A connector panel stands high above the floor of a robot's arm, on one of these parts at each side. The same part serves left and right: 6,000 a year.

Heights are from the post tops, y from the arm's centreline, x along the arm.

- Two posts with Ø9 tops and M4 threads at x = ±9, y = 45.
- The panel's side flange is 3 mm thick and has its inner face at y = 36, with M4 x 8 screws from outside at x = ±10, height 105. The panel's underside is at 117.
- Two cable ties are screwed on from outside with M4 at x = ±10, height 23.
- A motor 60 mm square stands on the centreline between the two parts. Its 4 mm plate lies on posts of the same height, has a notch 36 mm wide for each part's foot, and slides 2 mm either way along x to tighten a belt.
- The arm's wall is at y = 53.9.
- The panel carries about 0.75 kg of cables 79 mm behind the legs, and is shaken along x.

The room is narrow: the motor's side is at y = 30 and the panel's flange at 36. A 2 mm sheet upright from 34 to 36 mm leaves 4 mm to the motor. I cut it by laser from DC01, bend it once and zinc plate it.

The foot turns outward to y = 51, where the posts are, and has two Ø4.5 holes. The upright rises to 112 mm, 5 mm below the panel.

The cables hang behind the legs and rock the panel along the arm. The upright is therefore 34 mm wide in that direction, where the sheet is stiff. The foot is 32 mm wide and can't be wider, since the motor's plate slides by 2 mm either way and its notch is 36 mm wide. Across the arm it is thin, but the panel ties both legs together.

Two millimetres hold fewer than three M4 threads, so four Ø5.4 holes take clinch nuts, two for the panel and two for the cable ties. The nuts stand 2 mm into the gap and still clear the motor by 2 mm. The panel's screws reach 1 mm further, to y = 31, and clear it by 1 mm, so they must not be longer than 8 mm.

The nuts need about 6.9 mm from their middle to the sheet's edge, or the edge bulges when they are pressed in. An upright as narrow as the foot would leave them 6 mm. It is therefore 34 mm wide from a height of 10 mm up, which gives them 7 mm and passes 6 mm above the motor's plate. The part is symmetrical, so it fits either side.

The part in build123d (millimetres):

```python
"""Panel leg."""

from build123d import *

CLEAR = {3: 3.4, 4: 4.5, 5: 5.5, 6: 6.6}
CLINCH_HOLE = 5.4
LEG_T = 2
SHEET = 3
LIFT_PLATE_Z = 294
PANEL_W = 72
LEG_X, LEG_L, LEG_FOOT, LEG_SCREW_Z, LEG_TIE_Z = 71, 32, 51, 399, 317
LEG_WIDE_L, LEG_WIDE_Z = 34, 10  # the upright's width at the clinch nuts, and the height above the posts where it begins


def both_sides(points):
    return [(x, side * y) for x, y in points for side in (1, -1)]


LEG_POSTS = both_sides([(LEG_X - 9, 45), (LEG_X + 9, 45)])
LEG_SCREWS = (-10, 10)
LEG_NUTS = [(x, z) for z in (LEG_SCREW_Z, LEG_TIE_Z) for x in LEG_SCREWS]  # for the user panel and for the harness's ties
LEG_TOP = 406


def bent(plane, points, width, thick=SHEET):
    """A strip whose middle runs through the points, bent at each corner."""
    with BuildPart() as strip:
        with BuildSketch(plane):
            with BuildLine():
                FilletPolyline(*points, radius=1.5 * thick)
            trace(line_width=thick)
        extrude(amount=width / 2, both=True)
    return strip.part


y = PANEL_W / 2 - LEG_T / 2
with BuildPart() as leg:
    add(bent(Plane.YZ, [(LEG_FOOT, LEG_T / 2), (y, LEG_T / 2), (y, LEG_TOP - LIFT_PLATE_Z)], LEG_L, LEG_T))
    with Locations((0, y, LEG_WIDE_Z)):  # clear of the motor's plate, which slides under it
        Box(LEG_WIDE_L, LEG_T, LEG_TOP - LIFT_PLATE_Z - LEG_WIDE_Z, align=(Align.CENTER, Align.CENTER, Align.MIN))
    with Locations(*[(x - LEG_X, y, 0) for x, y in LEG_POSTS if y > 0]):
        Hole(CLEAR[4] / 2)
    with Locations(*(Pos(x, 0, z - LIFT_PLATE_Z) * Rot(90, 0, 0) for x, z in LEG_NUTS)):
        Hole(CLINCH_HOLE / 2)

result = leg.part
```
